A vibrating bowl feeder stands on four identical flat springs, and this note is about one of them. It joins a heavy base to the bowl's cross arm and lets the bowl rise only while it turns a little.

At each end the spring lies flat between a seat and a clamp plate, both 30 mm wide and 30 mm long. One M8 screw goes through the middle of each clamp, and the two screws are 82 mm apart. The ends stay parallel while one shifts sideways against the other.

Each spring should have a stiffness of 1,100 to 1,300 N/mm. It bends 0.24 mm to either side about a hundred times a second, for years, in a dry workshop. With 40 feeders a year we need 160.

The clamps leave 82 − 30 = 52 mm free. With parallel ends the stiffness is 12 E I / L³. A strip 30 mm wide and 3 mm thick gives 12 × 206,000 × 67.5 / 52³ = 1,190 N/mm, in the middle of the range.

Bending stress is 3 E t δ / L² = 3 × 206,000 × 3 × 0.24 / 52² = 165 MPa. That is low for hardened spring steel, which matters at a hundred strokes a second.

The strip is laser-cut from hardened stock, 110 mm long, so it nearly fills both clamps. The 9 mm holes lie wholly under the clamps, their edges more than 10 mm from where bending starts. Corners are rounded to 3 mm, and the leaf is tumbled because a sharp or nicked edge is where a fatigue crack would begin. A phosphate coat protects it from rust.

The model, in FreeCAD:

```python
"""Feeder leaf."""

import FreeCAD as App
import Part
from FreeCAD import Vector

BOTH = (-1, 1)
CLEAR = {3: 3.4, 4: 4.5, 5: 5.5, 6: 6.6, 8: 9.0, 10: 11.0}  # ISO 273 medium
LEAF = (30, 110, 3)
LEAF_PITCH = 82


def disc(d, z0, z1, at=(0, 0)):
    return Part.makeCylinder(d / 2, z1 - z0, Vector(at[0], at[1], z0))


def pad(size, r, z0, z1):
    box = Part.makeBox(size[0], size[1], z1 - z0, Vector(-size[0] / 2, -size[1] / 2, z0))
    corners = [e for e in box.Edges if e.BoundBox.ZLength > (z1 - z0) / 2]
    return box.makeFillet(r, corners)


leaf = pad(LEAF, 3, -LEAF[2] / 2, LEAF[2] / 2)
holes = [disc(CLEAR[8], -LEAF[2], LEAF[2], (0, s * LEAF_PITCH / 2)) for s in BOTH]

result = leaf.cut(holes)
Part.show(result)
```
